- Housing of a guided air cylinder: a 40 mm piston on the middle axis, 27 mm above the underside, and a 20 mm guide rod 43 mm to each side.
- From the front face: end covers in 42 mm seats with shoulders at 7.4 and 86 mm; rear face at 94. DIN 472 42 x 1.75 rings hold them against 6 kN.
- Each rod runs in bought bushes, 20 x 28 x 15 and 20 x 25 x 20, spread wide.
- Oil-free air, 1.0 MPa, must enter the bore at 14 and 84 mm. R 1/8 fittings, top or one side; parallel taps only.
- Machine fixings: M6 from above or M8 from below at 22 and 70 mm, 25 either side; 4 mm dowels at 46 mm, 50 apart; sliding M6 hexagon bolts 72 apart. Rear: M8 on 106 x 40, dowels 50 apart.
- Switch grooves: 6.4 mm inside, 5.2 at the mouth.
- Seals: the piston seal is 41 mm across when free; a 41.5 x 1.2 O-ring round the rear cover sits in a groove of the body, 86.8 to 88.4 mm from the front.
- A 4 mm steel ball, pressed in from the rear, closes the lengthwise air drilling.
- 8,000 a year.

The outer grooves and reliefs run the full length, so the body is a sawn 6063-T6 extrusion with switch grooves, T-slots and flank reliefs in its section. The bore is honed and hard anodised for the seal.

- Both bushes go in from the front. The guide bore steps from 28 through 26 to 25 mm, with shoulders at 18 and 80, so the smaller bush passes the larger one's seat.
- The corners carry the rear M8 threads. The lower ones stand 0.5 mm clear of the mounting face.
- A 2.8 mm passage slants at 50° from each top port and clears the front bush seat by 3 mm.
- The rear side port stands at 63 mm, not 84, where it would cut a rear thread. A lengthwise drilling joins it to the top port.
- At the front passage the bore widens to 41.4 mm, with ramps, so that the piston seal goes in uncut.
- The wall between bore and mounting holes is 1.65 mm, the price of the fixed pattern.

CAD program (CadQuery, mm):

```python
"""Body."""

import math
import cadquery as cq

BORE = 40
BODY_L, BODY_W, BODY_H = 94, 120, 54
AXIS_Z = BODY_H / 2
GUIDE_PITCH = 86
EDGE = 0.3  # broken edges
LEAD = 0.5  # lead-in chamfers
TAN30 = math.tan(math.radians(30))
DRILL_POINT = 140
M8 = (8, 1.25, 6.8)
PIPE = (9.728, 0.907, 8.6)
THREAD_MOUTH = 0.4  # countersink beyond the thread's radius
CORNER_R, SMALL_R = 0.8, 0.4
RECESS_W, RECESS_DEEP = 16, 4
SWITCH_Y, SWITCH_W, SWITCH_MOUTH = 12.8, 6.4, 5.2  # grooves for D-Y59 and D-Z7 auto switches
SWITCH_LIP, SWITCH_FLARE, SWITCH_DEEP = 2, 3, 6
LAND_W, LAND_DROP, LAND_SLOPE = 38, 1, 0.6
TEE_Y, TEE_MOUTH, TEE_W = 36, 6.5, 10.5  # T-slots for M6 hexagon bolts
TEE_LIP, TEE_POCKET, TEE_DEEP = 4, 9.5, 11
FLUTE_Y, FLUTE_FLOOR, FLUTE_W, FLUTE_DEEP = 44.7, 2.3, 3.5, 3.2
FOOT_RISE = 0.5  # the corner posts stand clear of the mounting face
POST_H, POST_SLOPE = 12, 1.5
WAIST_Y = 56.5
PORT_FLANK_R, FAR_FLANK_R = 17, 16.5
CHANNEL_Y, CHANNEL_W, CHANNEL_FLOOR, CHANNEL_DEEP = 40, 18, 12, 8
GUIDE_VOID = 23
MOUTH_D = 42
RING_DEPTH = 3
RING_GROOVE_W = 1.85
RING_GROOVE_D = 44.5
FRONT_SEAT, REAR_SEAT = 7.4, 8  # shoulders, from their ends
REAR_GASKET_X, REAR_GASKET_W, REAR_GASKET_D = 86.8, 1.6, 43.85  # groove in the body
RELIEF_D, RELIEF_W = 41.4, 3.4
RELIEF_RAMP = (RELIEF_D - BORE) / 2 / TAN30
FRONT_BUSH = (28, 15, 18)
REAR_BUSH = (25, 20, 80)
BUSH_RELIEF_D = 26  # lets the rear bush slide up to its seat, and then holds the guide's grease
VENT_R, VENT_DEEP = 3, 1  # notches that vent the guide bores when the rear face is covered
MOUNT_XS, MOUNT_PITCH = (22, 70), 50
MOUNT_D, MOUNT_CBORE_D, MOUNT_CBORE_DEEP = 6.7, 11, 7.5  # for ISO 4762 M6 from above
MOUNT_THREAD = 16  # M8 from below, depth
MOUNT_HOLES = [(x, s * MOUNT_PITCH / 2) for x in MOUNT_XS for s in (-1, 1)]
REAR_PATTERN = (106, 40)
REAR_THREAD, REAR_DRILL = 20, 22.5
DOWEL_D, DOWEL_PITCH = 4, 50  # H7, for ISO 2338 pins
DOWEL_DEEP, DOWEL_PILOT_D, DOWEL_PILOT_DEEP = 6, 3.8, 6.6
DOWEL_SLOT_L, DOWEL_SLOT_DEEP = 4.5, 3
DOWEL_X = sum(MOUNT_XS) / 2
TOP_PORT_XS, TOP_PORT_Y = (14, 84), -40
SIDE_PORT_XS, SIDE_PORT_Z = (14, 63), 45
PORT_FULL_THREAD = 7.5  # ISO 7-1 asks room for 7.4 of an R 1/8 fitting
PORT_THREAD = round(PORT_FULL_THREAD + 2 * PIPE[1], 1)  # with the tap's lead of two pitches
TOP_PORT_DEEP = 11
SIDE_PORT_DEEP = 10.7
FEED_D, FEED_SLOPE = 2.8, 50  # from each top port down to the bore
FEED_MOUTH_Y, FEED_L = -41.6, 37  # where its line meets the top face
CROSS_D = 3  # from each side port to the line of the top ports
CROSS_DEEP = BODY_W / 2 + TOP_PORT_Y
GALLERY_D, GALLERY_DEEP = 3.5, 33  # joins the two rear ports
BALL_SEAT_D = 3.95
BALL_SEAT_DEEP = 3.6


def point_length(d):
    return d / 2 / math.tan(math.radians(DRILL_POINT / 2))


def turned(*outline):
    """A cutter that hangs from the origin, turned from (radius, depth) points."""
    return cq.Workplane("XZ").polyline([(r, -deep) for r, deep in outline]).close().revolve(360, (0, 0, 0), (0, 1, 0))


def drilled_hole(d, deep):
    """A blind hole that ends in the drill's point."""
    return turned((0, 0), (d / 2, 0), (d / 2, deep), (0, deep + point_length(d)))


def chamfered_hole(d, deep, lead=EDGE):
    return turned((0, 0), (d / 2 + lead, 0), (d / 2, lead), (d / 2, deep), (0, deep))


def tapped_hole(thread, deep, drill_deep=None):
    hole = chamfered_hole(thread[0], deep, THREAD_MOUTH)
    if drill_deep:
        hole = hole.union(drilled_hole(thread[2], drill_deep))
    return hole


def at(places, cutter):
    """The cutter, set at each of the workplane's points."""
    return places.eachpoint(lambda loc: cutter.val().moved(loc), True)


def dowel_slot(face):
    """Widens the far dowel hole along the line of the two, so that both pins go in; below the slot the hole is round, so they may stand out 3 mm at most."""
    return face.slot2D(DOWEL_SLOT_L, DOWEL_D).extrude(-DOWEL_SLOT_DEEP)


def body_section():
    """The extrusion's outline across the rods, as (y, z)."""
    side, rod_y = BODY_W / 2, GUIDE_PITCH / 2
    switch_wall = [(SWITCH_MOUTH / 2, LAND_DROP), (SWITCH_MOUTH / 2, SWITCH_LIP), (SWITCH_W / 2, SWITCH_FLARE), (SWITCH_W / 2, SWITCH_DEEP)]
    tee_wall = [(TEE_MOUTH / 2, 0), (TEE_MOUTH / 2, TEE_LIP), (TEE_W / 2, TEE_LIP), (TEE_W / 2, TEE_POCKET), (TEE_MOUTH / 2, TEE_POCKET), (TEE_MOUTH / 2, TEE_DEEP)]
    channel_wall = [(CHANNEL_W / 2, BODY_H), (CHANNEL_FLOOR / 2, BODY_H - CHANNEL_DEEP)]

    def groove(y, wall):
        return [(y - w, z) for w, z in wall] + [(y + w, z) for w, z in reversed(wall)]

    def mirrored(points):
        return [(-y, z) for y, z in reversed(points)]

    def rise(radius):
        return math.sqrt(radius**2 - (WAIST_Y - rod_y) ** 2)

    middle = [(RECESS_W / 2, RECESS_DEEP), (RECESS_W / 2, LAND_DROP), *groove(SWITCH_Y, switch_wall), (LAND_W / 2 - LAND_SLOPE, LAND_DROP), (LAND_W / 2, 0)]
    flute = [(FLUTE_Y, 0), (FLUTE_Y, FLUTE_DEEP), (FLUTE_Y + FLUTE_FLOOR, FLUTE_DEEP), (FLUTE_Y + FLUTE_W, FOOT_RISE)]
    post = [(side, FOOT_RISE), (side, POST_H), (WAIST_Y, POST_H + POST_SLOPE)]
    under = middle + groove(TEE_Y, tee_wall) + flute + post
    over = [(y, BODY_H - z) for y, z in middle]
    far_post = [(WAIST_Y, BODY_H - POST_H - POST_SLOPE), (side, BODY_H - POST_H), (side, BODY_H)]
    port_low, port_high = (-WAIST_Y, AXIS_Z - rise(PORT_FLANK_R)), (-side, AXIS_Z)
    far_low, far_high = (WAIST_Y, AXIS_Z - rise(FAR_FLANK_R)), (WAIST_Y, AXIS_Z + rise(FAR_FLANK_R))

    outline = (
        cq.Workplane("YZ")
        .polyline([port_low, *mirrored(under), *under, far_low])
        .threePointArc((rod_y + FAR_FLANK_R, AXIS_Z), far_high)
        .polyline(
            [*far_post, *groove(CHANNEL_Y, channel_wall)[::-1], *over[::-1], *mirrored(over)[::-1], (-side, BODY_H), port_high],
            includeCurrent=True,
        )
        .tangentArcPoint(port_low, relative=False)
        .close()
    )

    def is_outer(v):
        return abs(v.Y) > side - 0.01 and abs(v.Z - AXIS_Z) > AXIS_Z - 1

    section = cq.Face.makeFromWires(outline.val())
    small = [v for v in section.Vertices() if not is_outer(v) and math.dist((v.Y, v.Z), port_high) > 0.01]
    section = section.fillet2D(SMALL_R, small)
    return section.fillet2D(CORNER_R, [v for v in section.Vertices() if is_outer(v)])


def mouth_groove(x, w, d):
    return [(MOUTH_D / 2, x), (d / 2, x), (d / 2, x + w), (MOUTH_D / 2, x + w)]


FEED_WAY = (0, math.cos(math.radians(FEED_SLOPE)), -math.sin(math.radians(FEED_SLOPE)))

front = cq.Workplane(cq.Plane((0, 0, AXIS_Z), (0, 1, 0), (-1, 0, 0)))
rear = cq.Workplane(cq.Plane((BODY_L, 0, AXIS_Z), (0, 1, 0), (1, 0, 0)))
top = cq.Workplane("XY", origin=(0, 0, BODY_H))
under = cq.Workplane(cq.Plane((DOWEL_X, 0, 0), (0, 1, 0), (0, 0, -1)))
flank = cq.Workplane(cq.Plane((0, -BODY_W / 2, SIDE_PORT_Z), (1, 0, 0), (0, -1, 0)))

body = cq.Workplane(obj=cq.Solid.extrudeLinear(body_section(), cq.Vector(BODY_L, 0, 0)))

# Cylinder bore, cover seats, lead-in for piston seal and collar gasket, grooves
bore = turned(
    (0, 0),
    (MOUTH_D / 2 + EDGE, 0),
    (MOUTH_D / 2, EDGE),
    *mouth_groove(RING_DEPTH, RING_GROOVE_W, RING_GROOVE_D),
    (MOUTH_D / 2, FRONT_SEAT),
    (BORE / 2 + LEAD, FRONT_SEAT),
    (BORE / 2, FRONT_SEAT + LEAD / TAN30),
    # Relief at the front air passage
    (BORE / 2, TOP_PORT_XS[0] - RELIEF_W / 2 - RELIEF_RAMP),
    (RELIEF_D / 2, TOP_PORT_XS[0] - RELIEF_W / 2),
    (RELIEF_D / 2, TOP_PORT_XS[0] + RELIEF_W / 2),
    (BORE / 2, TOP_PORT_XS[0] + RELIEF_W / 2 + RELIEF_RAMP),
    # Rear seat
    (BORE / 2, BODY_L - REAR_SEAT),
    (MOUTH_D / 2, BODY_L - REAR_SEAT),
    *mouth_groove(REAR_GASKET_X, REAR_GASKET_W, REAR_GASKET_D),
    *mouth_groove(BODY_L - RING_DEPTH - RING_GROOVE_W, RING_GROOVE_W, RING_GROOVE_D),
    (MOUTH_D / 2, BODY_L - EDGE),
    (MOUTH_D / 2 + EDGE, BODY_L),
    (0, BODY_L),
)
body = body.cut(at(front, bore))

# Stepped guide bores and their vents
bush_seat = REAR_BUSH[2] - REAR_BUSH[1]
guide_bore = turned(
    (0, 0),
    (FRONT_BUSH[0] / 2 + EDGE, 0),
    (FRONT_BUSH[0] / 2, EDGE),
    (FRONT_BUSH[0] / 2, FRONT_BUSH[2]),
    (BUSH_RELIEF_D / 2, FRONT_BUSH[2]),
    (BUSH_RELIEF_D / 2, bush_seat),
    (REAR_BUSH[0] / 2 + EDGE, bush_seat),
    (REAR_BUSH[0] / 2, bush_seat + EDGE / TAN30),
    (REAR_BUSH[0] / 2, REAR_BUSH[2]),
    (GUIDE_VOID / 2, REAR_BUSH[2]),
    (GUIDE_VOID / 2, BODY_L),
    (0, BODY_L),
)
body = body.cut(at(front.pushPoints([(-GUIDE_PITCH / 2, 0), (GUIDE_PITCH / 2, 0)]), guide_bore))
for s in (-1, 1):
    vent = cq.Workplane("XZ", origin=(BODY_L + VENT_R - VENT_DEEP, s * BODY_W / 2, AXIS_Z))
    body = body.cut(vent.cylinder(BODY_W - GUIDE_PITCH, VENT_R))

# Mounting holes and dowel holes
body = body.copyWorkplane(top).pushPoints(MOUNT_HOLES).cboreHole(MOUNT_D, MOUNT_CBORE_D, MOUNT_CBORE_DEEP)
body = body.cut(at(under.rarray(MOUNT_PITCH, MOUNT_XS[1] - MOUNT_XS[0], 2, 2), tapped_hole(M8, MOUNT_THREAD)))
body = body.cut(at(rear.rarray(*REAR_PATTERN, 2, 2), tapped_hole(M8, REAR_THREAD, REAR_DRILL)))
slot_end = (DOWEL_SLOT_L - DOWEL_D) / 2
slot_chamfer = turned((0, 0), (DOWEL_D / 2 + EDGE, 0), (0, DOWEL_D / 2 + EDGE))
for face in (under, rear):
    dowels = face.pushPoints([(-DOWEL_PITCH / 2, 0), (DOWEL_PITCH / 2, 0)])
    far = face.center(DOWEL_PITCH / 2, 0)
    body = (
        body.cut(at(dowels, chamfered_hole(DOWEL_D, DOWEL_DEEP)))
        .cut(at(dowels, drilled_hole(DOWEL_PILOT_D, DOWEL_PILOT_DEEP)))
        .cut(dowel_slot(far))
        .cut(at(far.pushPoints([(-slot_end, 0), (slot_end, 0)]), slot_chamfer))
    )

# Ports and air passages
top_ports = [(x, TOP_PORT_Y) for x in TOP_PORT_XS]
body = body.cut(at(top.pushPoints(top_ports), tapped_hole(PIPE, PORT_THREAD)))
body = body.copyWorkplane(top).pushPoints(top_ports).hole(PIPE[2], TOP_PORT_DEEP)
side_ports = [(x, 0) for x in SIDE_PORT_XS]
body = body.cut(at(flank.pushPoints(side_ports), tapped_hole(PIPE, PORT_THREAD)))
body = body.copyWorkplane(flank).pushPoints(side_ports).hole(PIPE[2], SIDE_PORT_DEEP)
body = body.cut(at(flank.pushPoints(side_ports), drilled_hole(CROSS_D, CROSS_DEEP)))
gallery = rear.pushPoints([(TOP_PORT_Y, SIDE_PORT_Z - AXIS_Z)])
body = body.cut(at(gallery, drilled_hole(GALLERY_D, GALLERY_DEEP)))
body = body.cut(at(gallery, chamfered_hole(BALL_SEAT_D, BALL_SEAT_DEEP)))
for x in TOP_PORT_XS:
    feed = cq.Workplane(cq.Plane((x, FEED_MOUTH_Y, BODY_H), (1, 0, 0), FEED_WAY))
    body = body.cut(feed.circle(FEED_D / 2).extrude(FEED_L))

result = body
```
